Outer half of a toy robot's right thigh, which swings 20 degrees each way. Axes: x to the rear, y height above the floor, z outward from the robot's middle.

- Inner half: meets it at z 36, with a socket 5.6 mm wide and 1 deep at (−11, 111) for a 2.6 × 8 screw from inside.
- Hip at (3, 148): a 5 mm steel pin turns in the thigh. Its head, 7 mm wide, starts at z 40.5.
- Knee at (3, 96): the shin's boss, 5.4 to 5.8 mm thick, runs through. The shin's ear, R11, begins at z 50.5. The shin's top is level at y 94.5 and must stop the swing.
- A link 10 mm wide runs inside the thigh, in front of its rear wall, out to z 39.5, with pivots at (19, 93) and (19, 145).
- Cover pad: two 3 mm pegs at (2, 117) and (2, 138).
- Two motor leads, 0.9 mm thick, come down inside the thigh and leave it at the knee, at about x −7 and z 36.

A child pulling the ankle puts about 190 N across the hip pin in this half. We build 100,000 a year.

Hip, knee, screw and pegs all run along z, so this half is an ABS moulding drawn that way, with 1.7 mm walls and no slides.

At the hip, a stub reaches in to z 32 and is bored 5.15 mm, so that the pin turns freely. Between its lead-ins the bore bears over 7.8 mm, and at 190 N it sees 190 / (5 × 7.8) = 4.9 MPa. A 7.3 mm counterbore hides the pin's head, and the pad covers it.

At the knee, a 20.8 mm barrel ends at z 50.3, 0.2 mm short of the ear, with a 6 mm hole for the shin's boss. A cap of R18.5 closes its front. The lower front edge slopes up by 20 degrees. At the end of the swing it therefore lies flat on the shin's top instead of striking with a corner.

Two slots at the back let the link through, with 0.3 mm beside it. The rear wall stays whole between them, from y 115 to 135. Corners inside the knee are coved R0.8 to spread the load.

The part in build123d (millimetres):

```python
"""Right thigh outer. It is drawn as the left one, outward along +Z, and mirrored at the end: the finished part lies at negative Z, with its seam at Z -36."""

import math
from functools import cache, reduce
from build123d import *

WALL, RIB = 1.7, 1.3
DRAFT, RIB_DRAFT, PIN_DRAFT = 1.5, 0.7, 0.55
PLAY = 0.2
LEAD_IN = 0.5
PEG_D, PEG_L, PEG_PLAY, PEG_GRIP_L = 3, 4, 0.06, 2.8  # trim is pegged and solvent-cemented, so that a child can't pull it off
PEG_FLOAT = 0.4  # play of pegs that don't locate; not used here, since both of the pad's pegs locate it
COVE = 0.8
WINDOW_DRAFT = 3.5  # of a deep notch's edges, beside which the mould's halves shut on each other
FAR = 70
PILOT_D, CLEAR_D, WELL_D = 2.15, 2.9, 5.4
BOSS_D, TUBE_D, SEAT, SPIGOT = 5.4, 8, 2.4, 1
PELVIS_ROWS = [(128.5, -20.2, 20.2, -24, 13, (3, 5)), (143, -20.2, 20.2, -24, 13, (3.5, 5)), (151, -20.2, 20.2, -23.6, 13.5, (4, 5)), (162, -20.2, 20.2, -22.8, 13.5, (4, 5))]
HIP, KNEE, LINK_OFFSET, SWING = (3, 148), (3, 96), (16, -3), 20
LEG_Z = 36
THIGH_ROWS = [(90, -20.5, 17, 15, 57, 3.4), (106, -20.5, 20, 13.5, 56.5, 3.4), (120, -19.5, 21, 13.8, 53.5, 3.4), (125, -18.8, 21, 18.5, 52, 3.4), (131, -17.7, 21, 21.5, 50.3, (3.4, 4)), (143, -14.5, 20.5, 21.5, 47, (3.6, 4.5)), (154.5, -13.6, 20, 21.5, 45.8, (3.6, 4.5))]
THIGH_SCREW = (-11, 111)
PAD_PEGS = [(2, 117), (2, 138)]
SHIN_TOP = 94.5
EAR_KNEE_R = 11
FORK_HALF = 14.5
KNEE_R = 10.4
KNEECAP_R = 18.5
LINK_Z = 34.5
LINK_W = 10
LINK_SLOTS = (115, 135.3)
HIP_PIN_D = 5
HIP_HEAD_AT = 40.5
HIP_HEAD_D = 7
HIP_BOSS_D, HIP_STUB_D, HIP_STUB_Z = 9.6, 8.2, 32
ROCKER_DROP = 12
ROCKER_ARM = 23.8
ROCKER_BALL_D = 3.9
LINK_TOP = (HIP[0] + LINK_OFFSET[0], HIP[1] + LINK_OFFSET[1])
LINK_FOOT = (KNEE[0] + LINK_OFFSET[0], KNEE[1] + LINK_OFFSET[1])
ROCKER_Y = HIP[1] - ROCKER_DROP


def outline(points, z=0, inset=0):
    """A closed outline through (x, y) or (x, y, corner radius), moved in by inset."""
    spots = [Vector(p[0], p[1], z) for p in points]
    hand = math.copysign(1, sum(a.X * b.Y - b.X * a.Y for a, b in zip(spots, spots[1:] + spots[:1])))
    corners = []
    for k, (spot, point) in enumerate(zip(spots, points)):
        before, after = spot - spots[k - 1], spots[(k + 1) % len(spots)] - spot
        a, b = before.normalized(), after.normalized()
        turn = math.atan2(a.cross(b).Z, a.dot(b))
        middle = Vector(0, 0, 1).cross((a + b).normalized())
        spot = spot + middle * (hand * inset / math.cos(turn / 2))
        if len(point) < 3 or abs(turn) < 1e-3:
            corners.append([spot])
            continue
        lead = abs(math.tan(turn / 2))
        radius = max(min(point[2], 0.47 * min(before.length, after.length) / lead) - inset * hand * math.copysign(1, turn), 0.1)
        corners.append([spot - a * radius * lead, spot + middle * math.copysign(radius / math.cos(turn / 2) - radius, turn), spot + b * radius * lead])
    edges = []
    for corner, following in zip(corners, corners[1:] + corners[:1]):
        edges += [Edge.make_three_point_arc(*corner)] if len(corner) == 3 else []
        edges.append(Edge.make_line(corner[-1], following[0]))
    return Wire(edges)


def rectangle(x0, x1, y0, y1, *radius):
    return [(x0, y0, *radius), (x1, y0, *radius), (x1, y1, *radius), (x0, y1, *radius)]


def prism(points, z0, z1, draft=0, inset=0):
    """An outline drawn from z0 to z1, narrowing by the draft angle."""
    if not draft:
        return Solid.extrude(Face(outline(points, z0, inset)), (0, 0, z1 - z0))
    return Solid.make_loft([outline(points, z0, inset), outline(points, z1, inset + abs(z1 - z0) * math.tan(math.radians(draft)))], ruled=True)


def block(x0, x1, y0, y1, z0, z1, draft=0):
    return prism(rectangle(x0, x1, y0, y1), z0, z1, draft)


def rod(at, z0, z1, d, draft=0):
    """A round of diameter d at z0, narrowing toward z1 by the draft angle."""
    base = Plane((*at, z0), x_dir=(0.6, 0.8, 0), z_dir=(0, 0, z1 - z0))
    if not draft:
        return Solid.make_cylinder(d / 2, abs(z1 - z0), base)
    return Solid.make_cone(d / 2, d / 2 - abs(z1 - z0) * math.tan(math.radians(draft)), abs(z1 - z0), base)


def turned(points, at=(0, 0, 0), axis=(0, 0, 1), x_dir=(0.6, 0.8, 0)):
    """A body of revolution from its profile (radius, height)."""
    return Plane(at, x_dir=x_dir, z_dir=axis) * Solid.revolve(Plane.XZ * Face(outline(points)), 360, Axis.Z)


def seam_level(seam, y):
    """The height of a seam (y0, z0, y1, z1) that sweeps from one level to another."""
    t = min(max((y - seam[0]) / (seam[2] - seam[0]), 0), 1)
    return seam[1] + (seam[3] - seam[1]) * t * t * (3 - 2 * t)


def beyond(seam, side):
    """All that lies on the other side of a seam."""
    if not isinstance(seam, tuple):
        return block(-200, 200, -200, 400, seam, seam - side * 100)
    y0, z0, y1, z1 = seam
    sweep = Edge.make_bezier(*[(-200, y0 + (y1 - y0) * k / 3, z1 if k > 1 else z0) for k in range(4)])
    corners = [(-200, y, z) for y, z in ((y1, z1), (400, z1), (400, -side * 150), (-200, -side * 150), (-200, z0), (y0, z0))]
    return Solid.extrude(Face(Wire([sweep, *map(Edge.make_line, corners, corners[1:])])), (400, 0, 0))


def even(rows, count):
    """Rows at even steps, on curves that pass through the given ones and never overshoot them."""
    steps = [math.hypot(b[0] - a[0], max(abs(v - u) for u, v in zip(a[1:4], b[1:4]))) for a, b in zip(rows, rows[1:])]
    rates = [[(v - u) / h for u, v in zip(a, b)] for a, b, h in zip(rows, rows[1:], steps)]
    slopes = [rates[0], *([2 * p * q / (p + q) if p * q > 0 else 0 for p, q in zip(a, b)] for a, b in zip(rates, rates[1:])), rates[-1]]
    out = []
    for i in range(count):
        s, k = i * sum(steps) / (count - 1), 0
        while k < len(steps) - 1 and s > steps[k]:
            s, k = s - steps[k], k + 1
        t, h = s / steps[k], steps[k]
        out.append([(1 + 2 * t) * (1 - t) ** 2 * a + t * (1 - t) ** 2 * h * p + t * t * (3 - 2 * t) * b + t * t * (t - 1) * h * q for a, b, p, q in zip(rows[k], rows[k + 1], slopes[k], slopes[k + 1])])
    return out


def body(rows, side, wall=0, seam=0, start=None, end=None, past=0.5, count=18):
    """One side of a smooth solid lofted along Y; with wall, the room inside it (negative: a raised skin).
    start, end: (depth, share of the width that closes too) rounds that end. It reaches a little past the seam."""
    level = (lambda y: seam_level(seam, y)) if isinstance(seam, tuple) else (lambda y: seam)
    rows = [(r[0], r[1], r[2], r[4 if side > 0 else 3], r[5][side < 0] if isinstance(r[5], tuple) else r[5]) for r in rows]
    for way, how in ((1, start), (-1, end)):
        if how:
            (y, x0, x1, z, n), rest = rows[::way][0], rows[::way][1:]
            shares = [(f, (x1 - x0) / 2 * (1 - f) * how[1]) for f in (0.1, 0.25, 0.4, 0.55, 0.7, 0.82, 0.92, 0.98)]
            rows = ([(y + way * how[0] * (1 - math.sqrt(1 - f * f)), x0 + d, x1 - d, level(y) + (z - level(y)) * f, n) for f, d in shares] + rest)[::way]
    rows = even(rows, 80)
    if wall:
        moved = []
        for i, way in ((1, 1), (2, -1), (3, -side)):
            line = []
            for k, row in enumerate(rows):
                a, b = rows[max(k - 1, 0)], rows[min(k + 1, len(rows) - 1)]
                run = math.hypot(b[0] - a[0], b[i] - a[i])
                line.append((row[0] - way * wall * (b[i] - a[i]) / run, row[i] + way * wall * (b[0] - a[0]) / run))
            moved.append(line)
        rows = [(z[0], x0[1], x1[1], z[1], row[4]) if closing else (row[0], *(level_with(line, row[0]) for line in moved), row[4])
                for row, x0, x1, z in zip(rows, *moved) for closing in [start and row[0] < rows[0][0] + start[0] or end and row[0] > rows[-1][0] - end[0]]]
        rows = [r for k, r in enumerate(rows) if all(r[0] > q[0] for q in rows[:k])]
    wires, rows = [], even(rows[::3] + rows[-1:] * ((len(rows) - 1) % 3 > 0), count)
    for k, (y, x0, x1, z, n) in enumerate(rows):
        a, b = rows[max(k - 1, 0)], rows[min(k + 1, count - 1)]
        base, full = level(y) - side * (past + 0.2 * wall), (8 * 2 ** (-1 / n) - 4) / 3
        lean = min(abs(z - base) * math.tan(math.radians(DRAFT)) * min(math.hypot(1, max(abs(b[1] - a[1]), abs(b[2] - a[2])) / (b[0] - a[0])), 2), (x1 - x0) / 8)
        x, top, up = (x0 + x1) / 2, ((x1 - x0) / 2 - lean) * full, base + (z - base) * full
        arch = Edge.make_bspline([(x0, y, base), (x0 + lean * full, y, up), (x - top, y, z), (x + top, y, z), (x1 - lean * full, y, up), (x1, y, base)], [0, 0, 0, 0, 1, 1, 2, 2, 2, 2], 3)
        wires.append(Wire([arch, Edge.make_line((x1, y, base), (x0, y, base))]))
    return Solid.make_loft(wires)


def level_with(line, y):
    """The value of a line of (y, value) at y."""
    k = min(max(sum(p[0] < y for p in line), 1), len(line) - 1)
    (y0, a), (y1, b) = line[k - 1], line[k]
    return a + (b - a) * (y - y0) / (y1 - y0)


def ramp(y, seam, side, way):
    """All beyond a wall at y that looks along way and leans by the draft from the seam."""
    lean = way * FAR * math.tan(math.radians(DRAFT))
    return Plane.YZ * prism([(y + lean, seam - side * FAR), (y - lean, seam + side * FAR), (y + way * 30, seam + side * FAR), (y + way * 30, seam - side * FAR)], -FAR, FAR)


def fused(solids):
    return reduce(lambda whole, solid: whole.fuse(solid), solids)


def surface(form, at, side):
    """How far a form reaches along Z over a point."""
    return side * max(side * spot.Z for spot, _ in form.find_intersection_points(Axis((*at, 0), (0, 0, 1))))


def room(hollows, standing=()):
    """What is taken out of a shell: its hollows, less the ribs and bosses that stand in them."""
    return fused(hollows).cut(*standing) if standing else fused(hollows)


def rounded(form, radius, where=lambda spot: True, inner=False):
    """A form with its sharp outer edges rounded, or its inner ones, where their middles lie as asked. A hollow rounded so leaves coved corners."""
    form, faces, edges = form.solid(), {}, []
    for face in form.faces():
        for edge in face.edges():
            faces.setdefault(edge, []).append(face)
    for edge, pair in faces.items():
        if len(pair) == 2 and where(spot := edge @ 0.5):
            a, b = (face.normal_at(spot) for face in pair)
            edges += [edge] * (a.get_angle(b) > 5 and form.is_inside(spot + (a - b).normalized() * 0.05) == inner)
    return form.fillet(radius, edges)


def proud(features, seam, side):
    """The ends of ribs and bosses that reach across the seam."""
    shifted = (seam[0], seam[1] + side * 0.8, seam[2], seam[3] + side * 0.8) if isinstance(seam, tuple) else seam + side * 0.8
    return [s for feature in features if (end := feature & beyond(shifted, side)) for s in end.solids()]


def pilot(at, start, end):
    """The cored hole in which a screw cuts its thread."""
    return rod(at, start, end, PILOT_D, PIN_DRAFT)


def bore(at, z0, z1, d, draft=0, lead=LEAD_IN):
    """A through hole of diameter d at z0, widening toward z1 by the draft angle, with a lead-in at both ends."""
    long, r = abs(z1 - z0), d / 2
    wide = r + (long - 2 * lead) * math.tan(math.radians(draft))
    return turned([(0, -0.2), (r + lead + 0.2, -0.2), (r, lead), (wide, long - lead), (wide + lead + 0.2, long + 0.2), (0, long + 0.2)], (*at, z0), (0, 0, z1 - z0))


def peg_hole(at, tip, d=PEG_D, locates=True):
    r = (d + (PEG_PLAY if locates else PEG_FLOAT)) / 2
    return turned([(0, -0.8), (r - 0.01, -0.8), (r, 0), (r, PEG_GRIP_L - 0.1), (r + 1.2, PEG_GRIP_L + 17), (0, PEG_GRIP_L + 17)], (*at, tip))


def boss(at, level, side, spigot=SPIGOT):
    """A cored screw boss; its tip is the spigot that pilots the other shell."""
    tip = level - side * spigot
    return rod(at, tip, tip + side * 45, BOSS_D, -RIB_DRAFT) - pilot(at, tip - side * 0.5, tip + side * 50)


def tube(at, level, side):
    return rod(at, level, level + side * 45, TUBE_D, -RIB_DRAFT)


def well(at, level, side):
    """Socket for the spigot, clearance hole, and the well that takes the screw's head."""
    socket, clear, head = (BOSS_D + PLAY) / 2, CLEAR_D / 2, WELL_D / 2
    return turned([(0, -0.5), (socket, -0.5), (socket, SPIGOT), (clear, SPIGOT), (clear, SEAT), (head, SEAT), (head + 0.5, SEAT + 45), (0, SEAT + 45)], (*at, level), (0, 0, side))


def toward(at, radius, angle):
    return at[0] + radius * math.cos(math.radians(angle)), at[1] + radius * math.sin(math.radians(angle))


@cache
def thigh_form(side, wall=0):
    return body(THIGH_ROWS, side, wall, LEG_Z, end=(9, 0.7), count=24)


def kneecap(side, radius, half, lowest, wall=0, draft=RIB_DRAFT):
    """The thigh's barrel and the cap in front of it, or the room that they sweep in the shin."""
    z0, z1 = LEG_Z - side * (1 + wall), LEG_Z + side * (half - wall)
    sector = prism([toward(KNEE, 4, 10), toward(KNEE, 40, 140), toward(KNEE, 40, lowest), toward(KNEE, 2, 270)], z0 - side, z1 + side, RIB_DRAFT, wall)
    return [rod(KNEE, z0, z1, 2 * (KNEE_R + radius - KNEECAP_R - wall), RIB_DRAFT), rod(KNEE, z0, z1, 2 * (radius - wall), draft) & sector]


def below_thigh(side, wall=0):
    """What the knee's travel takes off the thigh: its front edge lands on the shin's top at the end of the stride."""
    drop = KNEE[1] - SHIN_TOP
    corner = toward(KNEE, drop, 270 - SWING)
    points = [toward(corner, 40, 180 - SWING), corner, toward(corner, 30, SWING + 17), (40, 70), (-40, 70)]
    return [prism(points, LEG_Z - side * 3, LEG_Z + side * 30, -DRAFT, 0.08 - wall), rod(KNEE, LEG_Z + side * (FORK_HALF - PLAY - wall), LEG_Z + side * 30, 2 * (EAR_KNEE_R + 0.3 + wall), -DRAFT)]


def pad_peg_tip(at):
    return surface(thigh_form(1), at, 1) - PEG_L


@cache
def thigh_shell(side):
    (x, y), cheek = HIP, PELVIS_ROWS[0][2] + 0.3
    link_z = LINK_Z + side * (LINK_W / 2 + 0.3)
    post = (boss if side > 0 else tube)(THIGH_SCREW, LEG_Z, side)
    standing = [post, rod(HIP, LEG_Z + side * (1 if side > 0 else 8), LEG_Z + side * 30, HIP_BOSS_D, -RIB_DRAFT)]
    standing += [rod(at, pad_peg_tip(at), FAR, PEG_D + 2.4, -RIB_DRAFT) for at in PAD_PEGS] * (side > 0)
    fork = rectangle(x - (ROCKER_BALL_D + PLAY) / 2, x + (ROCKER_BALL_D + PLAY) / 2, ROCKER_Y - 3.4, ROCKER_Y + 3, 1)
    standing += [prism(fork, ROCKER_ARM + 2, 0, -RIB_DRAFT, -RIB)] * (side < 0)
    cuts = [block(LINK_TOP[0] - ahead, 30, y0, y1, LEG_Z - side, link_z, RIB_DRAFT) for ahead, y0, y1 in ((11, LINK_FOOT[1], LINK_SLOTS[0]), (6.6, LINK_SLOTS[1], 160))]
    cuts.append(block(LINK_TOP[0] - 10, 30, LINK_FOOT[1] - 0.5, LINK_FOOT[1] + 3, LEG_Z - side, link_z, WINDOW_DRAFT))
    cuts += [rod(KNEE, LEG_Z, LEG_Z + side * 20, (BOSS_D if side > 0 else TUBE_D) + 0.6), block(KNEE[0] - 13, KNEE[0] - 5, 84, KNEE[1] - 1.5, LEG_Z - side, LEG_Z + side * 2.8)]
    if side > 0:
        cuts += [peg_hole(at, pad_peg_tip(at)) for at in PAD_PEGS]
    else:
        cuts += [well(THIGH_SCREW, LEG_Z, -1), bore(HIP, LEG_Z - 8, cheek, HIP_PIN_D + PLAY - 0.05, PIN_DRAFT, 0.4), prism(fork, ROCKER_ARM + 3, 15, -PIN_DRAFT), prism(fork, ROCKER_ARM - 1.3, cheek, -35, 0.1), block(LINK_TOP[0] - 5.2, 30, LINK_SLOTS[1] + 1, 160, LEG_Z, 10, -RIB_DRAFT), prism(rectangle(x - 9.4, x - 5.6, y - 7, y + 0.5, 1.5), 27, 15, -RIB_DRAFT)]
    hollow = fused([thigh_form(side, WALL).cut(*below_thigh(side, WALL), ramp(THIGH_ROWS[-1][0] - WALL - 0.2, LEG_Z, side, 1)), *kneecap(side, KNEECAP_R, FORK_HALF - PLAY, 199, WALL)])
    with BuildPart() as shell:
        add(thigh_form(side).cut(*below_thigh(side)))
        add(kneecap(side, KNEECAP_R, FORK_HALF - PLAY, 199) + [rod(HIP, 28, cheek, HIP_STUB_D, RIB_DRAFT)] * (side < 0))
        add(beyond(LEG_Z, side), mode=Mode.SUBTRACT)
        add(room([rounded(hollow, COVE, lambda spot: side * (spot.Z - LEG_Z) > 0 and spot.Y < KNEE[1] + KNEECAP_R)], standing), mode=Mode.SUBTRACT)
        if side > 0:
            add(proud([post], LEG_Z, 1) + [rod(HIP, HIP_STUB_Z, LEG_Z + 2, HIP_STUB_D, -RIB_DRAFT)])
        add(cuts, mode=Mode.SUBTRACT)
    return shell.part


with BuildPart() as thigh:
    add(thigh_shell(1).mirror(Plane.XY))
    add([bore(HIP, -HIP_STUB_Z, 0.1 - HIP_HEAD_AT, HIP_PIN_D + PLAY - 0.05, PIN_DRAFT, 0.3), rod(HIP, 0.1 - HIP_HEAD_AT, -50, HIP_HEAD_D + 0.3, -DRAFT)], mode=Mode.SUBTRACT)

result = thigh.part
```
